Job: join a robot's plastic foot to its ankle. The ankle is a rubber torsion bush. Its outer steel sleeve, 28 mm across and 24.6 mm long, must sit fast in this part; its core is clamped between two shin plates 25 mm apart.

From the ankle's axis downward, the foot begins at 24 mm. It has a blind socket, 21.0 mm square, whose floor lies at 82 mm.

The bush resists with 0.8 N m a degree, and the ankle turns 20 degrees each way, so up to 16 N m passes through. Along the leg allow 700 N, which is what a braked leg can put on a turning pedal. Dry, indoors. The figure has two feet, and one figure is built a year.

A bush that must not turn needs a round, accurate seat in metal, and the square socket asks for a square tang. I mill both from one block of 6061-T6.

The ring has a 21 mm radius round the bore, so 7 mm of wall backs the sleeve. The bore is 27.98 mm, a light press on 28, with 0.4 mm chamfers to start it. The block is 20.7 mm thick, which keeps it clear of the shin plates while the sleeve stands out about 2 mm on each side.

The tang is 20.7 mm square and reaches 82 mm down. That leaves 0.15 mm a side for adhesive over 58 mm of depth: 700 N on 4,800 mm² is 0.15 MPa, so I drill no cross holes. 16 N m bends the tang with 11 MPa. A 9 mm radius blends ring into tang, and 2 mm radii at the end lead it into the socket.

CAD program (CadQuery, mm):

```python
"""Ankle eye."""

import cadquery as cq

RING, EYE, TANG = 21, 20.7, 82
TORSION_D = 28
ANKLE_SEAT = TORSION_D - 0.02
EYE_BLEND = 9


def make_ankle_eye():
    """A ring at the origin with its tang toward -y."""
    tang = cq.Workplane("XY").box(EYE, TANG, EYE).translate((0, -TANG / 2, 0))
    block = cq.Workplane("XY").circle(RING).extrude(EYE / 2, both=True).union(tang)
    block = block.edges(cq.selectors.BoxSelector((-EYE, -RING, -1), (EYE, -1, 1))).fillet(EYE_BLEND)
    block = block.edges("|Z and <Y").fillet(2)  # leads it into the socket
    block = block.cut(cq.Workplane("XY").circle(ANKLE_SEAT / 2).extrude(EYE, both=True))
    return (
        block.edges("%CIRCLE")
        .filter(lambda e: abs(e.radius() - ANKLE_SEAT / 2) < 0.01)
        .chamfer(0.4)
    )


result = make_ankle_eye()
```
